- Steers a 14 kg battery sideways as one person pushes it into a robot from the rear, and holds it there; one guide on each side.
- Datum: centre plane (x = 0), the robot's middle (y = 0, rear positive), floor (z = 0).
- Battery: 175 wide; it slides on a mild steel tray whose top is at z = 80, and ends at y = 282.
- The tray's side flanges have their outer faces at x = ±88, from z = 62 to 80, and run back to y = 310. The bend between flange and top has an outside radius of 4.
- The battery comes through an opening 184 wide in a wall whose inner face is at y = 323.
- Gearboxes start at x = ±105.
- Side load: about 100 N when the robot skids round.
- Dry, inside the body. 400 a year.

The tray's flange already stands where the battery's side should run: 88 from the centre, against the battery's 87.5. A strip laid flat against the flange and welded there takes over that position with no jig, and leaves 0.5 mm of play a side.

It is 2 mm S235, laser-cut and bent once. From z = 68 to 91 it overlaps the flange by 12, of which 8 are flat, and stands 11 above the tray, enough to catch the battery's lower edge. Its outer face at x = 90 stays 15 clear of the gearboxes.

The last 25 mm flare outward by 15 degrees. That puts the mouth 94.5 from the centre, wider than the opening's 92, so a battery pushed in off-centre meets a slope and not an edge.

The strip is symmetrical about its middle height, so the same piece, turned over, serves the other side.

The part in CadQuery (millimetres):

```python
"""Battery guide. Lies against the tray's flange; turned over, it serves the other side.

Drawn for the +x side: x = 0 is its inner face, 88 from the centre plane, and z = 0 its middle height, 79.5 above the floor; y is the robot's.
"""

import math

import cadquery as cq

TRAY_T = 2
GUIDE_Y, GUIDE_Z, GUIDE_FLARE = (-130, 285), (68, 91), (25, 15)  # the battery's side guides; the lead-in's length and angle

long, angle = GUIDE_FLARE[0], math.radians(GUIDE_FLARE[1])
mouth = (long * math.sin(angle), GUIDE_Y[1] + long * math.cos(angle))
outside = (0, GUIDE_Y[1])
inside = (TRAY_T, GUIDE_Y[1] - TRAY_T * math.tan(angle / 2))

guide = (
    cq.Workplane("XY")
    .polyline([
        (0, GUIDE_Y[0]),
        (TRAY_T, GUIDE_Y[0]),
        inside,
        (mouth[0] + TRAY_T * math.cos(angle), mouth[1] - TRAY_T * math.sin(angle)),
        mouth,
        outside,
    ])
    .close()
    .extrude((GUIDE_Z[1] - GUIDE_Z[0]) / 2, both=True)
)
for corner, radius in ((inside, TRAY_T), (outside, 2 * TRAY_T)):
    guide = guide.edges("|Z").edges(cq.selectors.NearestToPointSelector((*corner, 0))).fillet(radius)

result = guide
```
